The outer end of a robot's brush turns in this part at 120 rpm, in water with sand in it. The brush is fitted from below: its 11 mm polycarbonate journal, 11 mm long and tapering to 10.8 mm at its outer end, slides up a slot in the side wall into a 16.1 mm round hole, and only then does this part come in from outside. From the brush's end disc outward, the wall's screw bosses (2.9 mm, 15 mm either side of the axis) have their faces at 8 mm, a rotating hub of 13.2 mm begins at 11 mm, and gear teeth of 32 mm diameter at 17 mm. The gear loads this end with about 17 N in work and 90 N in a jam; 40,000 a year.

The slot leaves the hole open below, so the bearing has to close it and hold itself. A sleeve of 16 mm fills the round part of the hole, and a flange with two ears carries the screws.

Acetal runs well on polycarbonate with only water between them. The bore is about 0.4 mm larger than the journal, enough for fine sand to wash through. Over nearly 10 mm of length, 17 N press with 17 / (11 x 9.9) = 0.16 MPa, and a jam's 90 N with 0.8 MPa.

The sleeve ends 0.3 mm short of the brush's disc, and its mouth flares to guide the journal. The flange is 2.6 mm thick and stops 0.4 mm short of the rotating hub. Round the screws it is 1 mm thicker; there the heads still stay clear of the gear teeth. It is injection moulded, parted at the flange.

The part in build123d (millimetres):

```python
"""Brush bush."""

import math
from functools import cache
from build123d import *

SIDES = (-1, 1)  # either side of the brush's axis
SUB = Mode.SUBTRACT
CLEAR = {2.9: 3.3, 3: 3.4, 3.5: 4, 4: 4.5, 4.2: 4.7}
BRUSH_OUT = 130.5
DISC_T = 2.5
JOURNAL_D, BUSH_D, BUSH_SEAT, BUSH_EAR, BUSH_SCREW = 11, 16, 141, 3.6, 15


def both(places):
    """Places on the left and their twins on the right."""
    return [(s * x, y) for x, y in places for s in (SIDES if x else (1,))]


def outline(items, z=0, plane=Plane.XY):
    """A closed wire. A point is a corner, a list of three points an arc, a longer list a spline."""
    runs = [[plane.from_local_coords((*p, z)) for p in (item if isinstance(item, list) else [item])] for item in items]
    edges = []
    for run, following in zip(runs, runs[1:] + runs[:1]):
        if len(run) > 1:
            edges.append(Edge.make_three_point_arc(*run) if len(run) == 3 else Edge.make_spline(run))
        if (run[-1] - following[0]).length > 1e-6:
            edges.append(Edge.make_line(run[-1], following[0]))
    return Wire(edges)


def eased(points, r):
    """A polygon with its corners rounded."""
    items = []
    for a, p, b in zip(points[-1:] + points, points, points[1:] + points[:1]):
        u, v = ((Vector(q) - Vector(p)).normalized() for q in (a, b))
        half = math.acos(u.dot(v)) / 2
        items.append([tuple(Vector(p) + w)[:2] for w in (u * (r / math.tan(half)), (u + v).normalized() * (r / math.sin(half) - r), v * (r / math.tan(half)))])
    return items


def rectangle(x0, x1, y0, y1, r=0):
    corners = [(x0, y0), (x1, y0), (x1, y1), (x0, y1)]
    return eased(corners, r) if r else corners


def turned(profile, at=(0, 0), plane=Plane.XY):
    """An (r, z) profile revolved about the plane's z at a place."""
    solid = Solid.revolve(Face(outline(profile, 0, Plane.XZ)), 360, Axis.Z)
    return solid.moved(plane.location * Pos(*at))


@cache
def make_brush_bush():
    """Carries the brush's journal in the side wall. Its z is the brush's axis, outward from the robot's middle plane; the face of the brush's end disc is at z = 133."""
    top, r = BUSH_SEAT + 2.6, JOURNAL_D / 2
    with BuildPart() as bush:
        with BuildSketch(Plane.XY.offset(BUSH_SEAT)):
            SlotCenterToCenter(2 * BUSH_SCREW, 8.6)
            Circle(BUSH_D / 2 + 2)
            with Locations([(s * BUSH_SCREW, 0) for s in SIDES]):
                Circle(CLEAR[2.9] / 2, mode=SUB)
        extrude(amount=top - BUSH_SEAT)
        add([turned(rectangle(CLEAR[2.9] / 2, 3.6, top, BUSH_SEAT + BUSH_EAR), at) for at in both([(BUSH_SCREW, 0)])])
        add(turned([(0, BUSH_SEAT), (BUSH_D / 2, BUSH_SEAT), (BUSH_D / 2 - 0.07, BRUSH_OUT + DISC_T + 0.8), (BUSH_D / 2 - 0.5, BRUSH_OUT + DISC_T + 0.3), (0, BRUSH_OUT + DISC_T + 0.3)]))
        add(turned([(0, 132), (r + 1.9, 132), (r + 0.2, BRUSH_OUT + DISC_T + 0.7), (r + 0.1, top), (0, top)]), mode=SUB)
    return bush.part


result = make_brush_bush()
```
